A toy quadcopter has folding propellers with two blades each. This blade serves the rotors that turn clockwise seen from above. Datum: blade's pivot axis, x toward the tip, z from the arm's underside, mm.
- Pivot: post ∅3.0, standing 7.8 from the rotor's axis, between faces at z 38.6 and 41.6. The blade must swing freely and open by spin.
- Propeller diameter: 143.
- Pod cap below: top at z 31.2, with a ∅7.5 neck up to z 34.5 on the rotor's axis; the blade passes over the cap when folded.
- Each blade lifts 0.19 N in hover at 4,400 rpm and 0.31 N at 5,600 rpm.
- Blades hit walls and furniture, and must survive.
- Needed: 400,000 a year, from moulds that open in one straight pull.

Knocks decide the material: PP bends and recovers, and it is light. The edges are 0.8 mm, as thin as I trust PP to fill over this length, and the middle thins from 1.4 mm at the widest place to 1.0 mm near the tip.

The blade is 63.5 mm long from its pivot. It is widest, 17 mm, at 14 mm out, and pitched there at 22°. Toward the tip, where it moves faster, the pitch falls to about 10° and the chord to 10 mm. The section is cambered, and the tip is rounded. The low trailing edge stays above z 33, clear of the cap's top.

The eye is 7.2 mm across and 2.8 mm high, with a 3.2 mm hole, so it has 0.1 mm of play on every side. At 5,600 rpm a blade of about 0.85 g, centred 36 mm from the rotor's axis, pulls with 0.00085 × 0.036 × 586² = 10.5 N. Over 11 mm² beside the hole that is about 1 MPa.

The part in CadQuery (millimetres):

```python
"""Blade CW."""

import cadquery as cq

PLAY = 0.1
PIVOT_D = 3.0
HUB_Z = 37
HUB_T = 1.6
HUB_GAP = 3.0
EYE_D = 7.2
EYE_Z = HUB_Z + HUB_T + HUB_GAP / 2
PLATE_Z = HUB_Z + HUB_T + HUB_GAP
BLADE_L, BLADE_EDGE = 63.5, 0.8  # the edges are as thin as PP fills
BLADE = [(2.2, 2.4, EYE_Z, -2.4, EYE_Z, 2.2, 0),
         (5.6, 2.9, 40.7, -4.4, 39.2, 1.8, 0.1),
         (14.3, 3.3, 41.0, -13.9, 34.0, 1.4, 1.1),
         (58, 3.2, 40.6, -7.2, 38.5, 1.0, 0.5),
         (65, 3.1, 40.4, -6.1, 38.9, 1.0, 0.4)]


def blade_line(row, above, hand):
    """Three points of an arc over the chord: the upper face (1), the camber line (0) or the lower face (-1)."""
    x, y0, z0, y1, z1, thick, camber = row
    edge = above * BLADE_EDGE / 2
    return [cq.Vector(x, hand * y0, z0 + edge),
            cq.Vector(x, hand * (y0 + y1) / 2, (z0 + z1) / 2 + camber + 0.01 + above * thick / 2),
            cq.Vector(x, hand * y1, z1 + edge)]


hand = -1


def section(row):
    over, under = blade_line(row, 1, hand), blade_line(row, -1, hand)
    return cq.Wire.assembleEdges([
        cq.Edge.makeThreePointArc(*over),
        cq.Edge.makeLine(over[2], under[2]),
        cq.Edge.makeSpline(under[::-1]),
        cq.Edge.makeLine(under[0], over[0]),
    ])


blade = cq.Workplane(obj=cq.Solid.makeLoft([section(row) for row in BLADE], True))

# rounded tip
tip = (
    cq.Workplane("XY", origin=(0, 0, HUB_Z - 5))
    .spline([(BLADE_L - 6, hand * 3.8), (BLADE_L - 1.8, hand * 2.2), (BLADE_L, hand * -0.6),
             (BLADE_L - 0.7, hand * -4.2), (BLADE_L - 2.8, hand * -7.6)])
    .lineTo(BLADE_L + 3, hand * -9)
    .lineTo(BLADE_L + 3, hand * 6)
    .close()
    .extrude(15)
)

low, high = HUB_Z + HUB_T + PLAY, PLATE_Z - PLAY
eye = (
    cq.Workplane("XY", origin=(0, 0, low))
    .circle(EYE_D / 2)
    .extrude(high - low)
)
bore = (
    cq.Workplane("XY", origin=(0, 0, low))
    .circle((PIVOT_D + 0.2) / 2)
    .extrude(high - low)
)

result = blade.cut(tip).union(eye).cut(bore)
```
